A tool plate swings a quarter turn about a pin under an air cylinder. Two side plates carry the pin; design one that fits either side.

Datum: the pin's axis, x to the rear and z up, in mm.
- The pin, 10 in diameter, turns in a bronze bush, 14 outside and 6 long, pressed into this part.
- It hangs on the side of a block that spans x −1.5 to 45.5 above z 60.5, with M4 threads at x 15 and 29, z 67 and 80.
- A stop block fixes to its inner face with M4 screws at (9, 37) and (37, 9). Its shock absorber pushes with up to 800 N.
- The tool plate's back stays 16 from the axis as it swings from the front to underneath. It is wider than the whole wrist.
- Load at the bush: about 390 N while lifting, and up to 770 N for the moment in which the shock absorber stops the swing.
- 400 a year, two per robot.

The bush is 6 mm long, so it lies flush in a 6 mm plate, which grips it over the 5 mm between the hole's chamfers. At 770 N on 10 × 6 mm of bearing area, that is 13 MPa, which a bronze bush bears for the moment of the stop. I laser-cut the plate from 6061-T6 and finish its holes in a jig.

The swinging tool plate sets the outline. Front and bottom edges stay 12 mm from the axis, 4 mm clear of the tool plate at both ends of its swing. A square corner between them would reach 17 mm and be hit halfway, so it has a 12 mm radius about the pin.

To the rear the plate runs flush with the block, and it reaches up to z 86 to cover all four screws. The bush's hole has 0.02 mm of interference and a chamfer on both faces, so the same piece serves left and right.

CAD program (FreeCAD, mm):

```python
"""Wrist cheek, drawn flat: x runs to the rear and y is the brief's z. The origin lies on the pin's axis, at half the plate's thickness."""

import math
import FreeCAD as App
import Part
from FreeCAD import Vector

Z = Vector(0, 0, 1)
BOTH = (-1, 1)


def grid(xs, ys):
    return [(x, y) for x in xs for y in ys]


def row(pitch, count, middle=0):
    return [middle + (k - (count - 1) / 2) * pitch for k in range(count)]


CLEAR = {3: 3.4, 4: 4.5, 5: 5.5, 6: 6.6, 8: 9, 10: 11, 12: 13.5, 20: 22}  # ISO 273 medium
FIT = 0.02
LEAD_IN = 0.5
WRIST_OFFSET = 22
CYLINDER_SIDE = 47
CHEEK_T, CHEEK_R, CHEEK_TOP, CHEEK_SCREWS = 6, 12, 86, grid(row(14, 2, WRIST_OFFSET), (67, 80))
BUSH_D = 14
WRIST_STOP_SCREWS = [(9, 37), (37, 9)]


def through(shape, points, d):
    """Holes right through a plate that lies in XY."""
    return shape.cut([Part.makeCylinder(d / 2, CHEEK_T + 2, Vector(x, y, -CHEEK_T / 2 - 1)) for x, y in points])


def lead_ins(shape, points, way, d):
    """Chamfers the mouths of holes that a spigot, bush, shaft or pin goes into."""
    for p in points:
        shape = shape.cut(Part.makeCone(d / 2 + LEAD_IN, d / 2, LEAD_IN, Vector(*p), way))
    return shape


def outline(z):
    """The cheek's profile at height z, with the corner round the pin rounded."""
    points = [
        Vector(0, -CHEEK_R, z),
        Vector(rear, -CHEEK_R, z),
        Vector(rear, CHEEK_TOP, z),
        Vector(front - 4, CHEEK_TOP, z),
        Vector(-CHEEK_R, 30, z),
        Vector(-CHEEK_R, 0, z),
    ]
    middle = -CHEEK_R * math.sqrt(0.5)
    edges = [Part.LineSegment(a, b).toShape() for a, b in zip(points, points[1:])]
    edges.append(Part.Arc(points[-1], Vector(middle, middle, z), points[0]).toShape())
    return Part.Face(Part.Wire(edges))


rear, front = WRIST_OFFSET + CYLINDER_SIDE / 2, WRIST_OFFSET - CYLINDER_SIDE / 2
cheek = outline(-CHEEK_T / 2).extrude(Z * CHEEK_T)
cheek = through(cheek, [(0, 0)], BUSH_D - FIT)
for side in BOTH:
    cheek = lead_ins(cheek, [(0, 0, side * CHEEK_T / 2)], Vector(0, 0, -side), BUSH_D - FIT)
cheek = through(cheek, CHEEK_SCREWS + WRIST_STOP_SCREWS, CLEAR[4])

result = cheek
Part.show(result)
```
